Please design the open-topped housing for a vehicle's 48 V battery and switchgear. The datum is the middle of its underside; x runs right, y forward.

- Battery: 232 x 137 x 116 mm, 7.5 kg, on a 10 mm mat, with 4 mm of squeezed foam at both ends and behind. Its middle is at y = -42.5.
- A partition, 232 mm wide, stands in front of it. Its foot has M6 nuts at x = ±95, y = 52.
- Two support bars below have M6 clearance holes there and at x = ±95, y = -70.
- The lid is 250 x 234 mm inside. Its gasket seals at 174.5 mm height. M4 screws enter the front and rear at x = -84, 0 and 84, 167 mm up.
- Three M16 cable glands face forward at x = 20, 55 and 90, 45 mm up.
- An M4 cable clip sits on the right wall at y = 42, 148 mm up.

It must survive rain and 3 g bumps. Volume is 120 a year.

At 120 a year a folded sheet box needs no tool of its own. I cut one blank from 2 mm DC01 by laser, fold up four walls and powder coat it against rain.

The battery and its foam need 240 mm inside, so the box is 244 mm wide. A depth of 234 mm would equal the lid's inside, so that the lid's screws pull on front and rear walls that already touch it. But this leaves no room for the powder: at about 0.08 mm a face, on box and lid alike, the coated box would be 0.32 mm too deep, and the lid would stick or scrape it bare. So the box is 233 mm deep, which leaves 0.68 mm for the folds' tolerance. The front wall alone gives up the 1 mm, so that the foam behind the battery keeps its 4 mm; the datum is the middle of the lid's 234 mm, and lies 0.5 mm in front of the box's own. The screws draw each wall out by about 0.3 mm. All four walls end level at 174.5 mm, where their edges press into the gasket.

The front and rear walls run the full width, and the side walls stop 0.7 mm short of them. That gap lets the folds close, and sealer fills it.

Two millimetres is too thin for threads, so the holes are sized for clinched nuts: six of 5.4 mm for the lid and two of 8.7 mm in the floor behind. The floor's front pair is plain, 6.6 mm, because the partition's foot has the nuts.

CAD program (build123d, mm):

```python
"""Power box. A bead of sealer closes each upright seam and the relief at its foot."""

from build123d import *

SIDES = (-1, 1)
CLEARANCE = {3: 3.4, 4: 4.5, 5: 5.5, 6: 6.6, 8: 9, 10: 11, 12: 13}
BOX_W = 244
LID_D = 234  # inside
BOX_D = LID_D - 1  # room for the powder and the folds' tolerance
BOX_H = 180
SHEET = 2
BOX_BOLTS = [(x, y) for y in (-70, 52) for x in (-95, 95)]
LID_SCREW_DROP = 13
LID_SCREWS_X = (-84, 0, 84)
GASKET_SQUEEZED = 3.5
WALL_H = BOX_H - SHEET - GASKET_SQUEEZED
CLINCH = {3: 4.2, 4: 5.4, 6: 8.7}  # holes for self-clinching fasteners
GLAND_HOLE = 16.4
REAR_GLANDS = [(20, 45), (55, 45), (90, 45)]
CLIP_AT = (42, 148)


def boss(d, z0, z1, *spots, mode=Mode.ADD):
    with Locations(*[(x, y, (z0 + z1) / 2) for x, y in spots or [(0, 0)]]):
        Cylinder(d / 2, abs(z1 - z0), mode=mode)


def bore(d, z0, z1, *spots):
    boss(d, z0, z1, *spots, mode=Mode.SUBTRACT)


def pin(d, start, end, mode=Mode.ADD):
    """A cylinder from point to point."""
    start, end = Vector(start), Vector(end)
    with Locations(Plane((start + end) / 2, z_dir=end - start)):
        Cylinder(d / 2, (end - start).length, mode=mode)


def hole(d, start, end):
    pin(d, start, end, Mode.SUBTRACT)


def block(x0, x1, y0, y1, z0, z1, mode=Mode.ADD):
    with Locations(((x0 + x1) / 2, (y0 + y1) / 2, (z0 + z1) / 2)):
        Box(abs(x1 - x0), abs(y1 - y0), abs(z1 - z0), mode=mode)


def folded(middle, thickness, radius, plane=Plane.XZ):
    """The section of bent sheet, from the corners of its middle line."""
    with BuildSketch(plane) as section:
        with BuildLine():
            FilletPolyline(*middle, radius=radius + thickness / 2)
        trace(line_width=thickness)
    return section.sketch


def channel(width, height, thickness, radius=None, plane=Plane.XZ):
    """A U with its back on z = 0; width is the outside."""
    x = (width - thickness) / 2
    return folded([(-x, height), (-x, thickness / 2), (x, thickness / 2), (x, height)], thickness, radius or thickness, plane)


def tray(width, depth, height):
    """A floor with four walls folded up."""
    extrude(channel(width, height, SHEET), depth / 2 - 2 * SHEET, both=True)
    extrude(channel(depth, height, SHEET, plane=Plane.YZ), width / 2 - 2 * SHEET, both=True)


x, y = BOX_W / 2, BOX_D / 2
with BuildPart() as shell:
    tray(BOX_W, BOX_D, WALL_H)
    for side in SIDES:
        block(-x, x, side * y, side * (y - SHEET), 3 * SHEET, WALL_H)
        block(side * x, side * (x - SHEET), SHEET + 0.7 - y, y - SHEET - 0.7, 3 * SHEET, WALL_H)
with BuildPart() as box:
    add(Pos(0, (BOX_D - LID_D) / 2, 0) * shell.part)  # the front wall alone stands in from the lid: the battery's foam needs the rear one where it is
    for screw in LID_SCREWS_X:
        hole(CLINCH[4], (screw, -BOX_D, BOX_H - LID_SCREW_DROP), (screw, BOX_D, BOX_H - LID_SCREW_DROP))
    for across, up in REAR_GLANDS:
        hole(GLAND_HOLE, (across, 0, up), (across, BOX_D, up))
    hole(CLEARANCE[4], (0, *CLIP_AT), (BOX_W, *CLIP_AT))
    bore(CLINCH[6], 0, SHEET, *BOX_BOLTS[:2])
    bore(CLEARANCE[6], 0, SHEET, *BOX_BOLTS[2:])

result = box.part
```
